A slip clutch protects the camera lift of a sewer crawler. This piece presses on one side of its bronze worm wheel.

- z = 0 is the wheel's face, z away from the wheel. The wheel's bore is 14 mm, chamfered to 14.8 mm at this face.
- The piece must turn with a sleeve of 13.96 mm with two flats 12.35 mm apart, and slide on it.
- Disc springs, 28 mm outside, push toward the wheel with 5.6 kN, on their outer edge. They start at z = 3.5.
- The worm passes close by: nothing may go beyond a radius of 12.8 mm at z = 0, or 15 mm at z = 2.2.
- The clutch slips at 12 N m, half of it on this face. It slips rarely, in grease.
- 200 a year.

The springs bear at a diameter of 28 mm, but beside the wheel the worm leaves only 25.6 mm. So the plate is stepped: 24 mm across at the wheel, and 28.5 mm from z = 2.2 on, under the springs.

That leaves a rim 1.3 mm thick, with the load 1.4 mm outside its root. Its bending stress is 5,600 x 1.4 / (π x 25.2 x 1.3² / 6) = 350 MPa. A short cone thickens the corner. Hardened 42CrMo4 carries this, and its face wears little against the bronze. Pressure on that face is 5,600 N / 280 mm² = 20 MPa.

The hole has two flats 12.4 mm apart in a 14 mm circle. It slides on the sleeve with about 0.05 mm of play and takes its 6 N m there.

The plate is turned and parted from bar with a 12 mm hole, and hardened. The hole is then wire-cut to its shape: a 6 mm milling cutter would leave about 0.1 mm too much in each corner, and the sleeve's sharp edges would not go in. Last, the friction face is ground flat, so that the slip torque stays even round the turn.

The part in FreeCAD (millimetres):

```python
"""Clutch plate. z = 0 lies on the worm wheel; it is stepped to clear the worm."""

import FreeCAD as App
import Part
from FreeCAD import Vector

CLUTCH_FACE_D = 24
CLUTCH_SLEEVE = 14
CLUTCH_FLATS = 12.4
CLUTCH_PLATE_T = 3.5
CLUTCH_PLATE_STEP = 2.2
SPRING_D = 28


def half_section(*steps):
    """The face to revolve about z, from (diameter, z)."""
    points = [Vector(d / 2, 0, z) for d, z in steps]
    return Part.Face(Part.makePolygon(points + points[:1]))


def two_flats(d, across, height):
    box = Part.makeBox(across, 2 * d, height, Vector(-across / 2, -d, 0))
    return Part.makeCylinder(d / 2, height).common(box)


plate = half_section((0, 0), (CLUTCH_FACE_D, 0), (CLUTCH_FACE_D, CLUTCH_PLATE_STEP - 0.6), (CLUTCH_FACE_D + 1.2, CLUTCH_PLATE_STEP),
                     (SPRING_D + 0.5, CLUTCH_PLATE_STEP), (SPRING_D + 0.5, CLUTCH_PLATE_T), (0, CLUTCH_PLATE_T))
plate = plate.revolve(Vector(0, 0, 0), Vector(0, 0, 1), 360)
plate = plate.cut(two_flats(CLUTCH_SLEEVE, CLUTCH_FLATS, CLUTCH_PLATE_T))

result = plate
Part.show(result)
```
